Two folding blades have to be carried on top of a drone motor. Taking the motor's axis as datum, the motor offers a flat boss 19 mm across with M3 threads 6 mm either side of the axis, and a 3.99 mm shaft that stands 4 mm out of it. Each blade turns on a 6 mm steel bush, 25 mm from the axis and square to the boss, and an M3 screw comes down through the bush and a cover plate above. Each blade lifts 12.5 N, centred about 143 mm out, and pulls outward with up to 770 N, 7.5 mm above the boss; the cover shares that pull. 6,000 a year, used outdoors.

I make a flat bar 5 mm thick and 62 mm long, 12 mm wide at the blades and swelling to the boss's 19 mm in the middle, with 8 mm radii between.

Even without help from the cover it is strong enough. The weakest section runs through a blade's screw hole and seat. There the blade's pull acts 5.14 mm above the section's centroid and bends it with 770 × 5.14 = 3,960 N·mm, or about 130 MPa, and stretches it with another 770 / 42 = 18 MPa. The lift bends it the other way with 12.5 × 118 = 1,480 N·mm, or about 48 MPa, but a descent can take that relief away, so I leave it out. 6061-T6 yields at 240 MPa or more, 1.6 times the 148 MPa.

The bushes stand in seats 6 mm wide and 1 mm deep, so the seat's wall takes the side load and the M3 thread below only clamps. A 4 mm bore centres the hub on the shaft, and two 3.2 mm holes pass its screws. All features are cut from above, so bore and blade seats come from one milling set-up and stay in balance. Black anodising protects it. A film of 15 µm narrows a bore by about 0.015 mm, more than the shaft's 0.01 mm of play, so bore and seats are cut that much wider and measure 4 and 6 mm when finished.

The part in CadQuery (millimetres):

```python
"""Hub."""

import cadquery as cq

CLEAR = {2: 2.2, 2.5: 2.7, 3: 3.2}  # clearance holes by thread
BOSS_D = 19
B684 = (4, 9, 4)
HUB_T = 5
HUB_W = 12
HUB_SCREW_Y = 6
PIVOT_Y = 25
PIVOT_D = 6
PIVOT_SEAT = 1

bar = cq.Workplane("XY").slot2D(2 * PIVOT_Y + HUB_W, HUB_W, 90).extrude(HUB_T)
boss = cq.Workplane("XY").circle(BOSS_D / 2).extrude(HUB_T)

# the corners where the bar meets the boss
corners = cq.selectors.BoxSelector(
    (-HUB_W / 2 - 1, -BOSS_D / 2, 0), (HUB_W / 2 + 1, BOSS_D / 2, HUB_T)
)

hub = (
    bar.union(boss)
    .edges("|Z")
    .edges(corners)
    .fillet(8)
    .faces(">Z")
    .workplane(origin=(0, 0, HUB_T))
    .hole(B684[0])
    .faces(">Z")
    .workplane(origin=(0, 0, HUB_T))
    .pushPoints([(0, way * HUB_SCREW_Y) for way in (1, -1)])
    .hole(CLEAR[3])
    .faces(">Z")
    .workplane(origin=(0, 0, HUB_T))
    .pushPoints([(0, way * PIVOT_Y) for way in (1, -1)])
    .cboreHole(3, PIVOT_D, PIVOT_SEAT)
)

result = hub
```
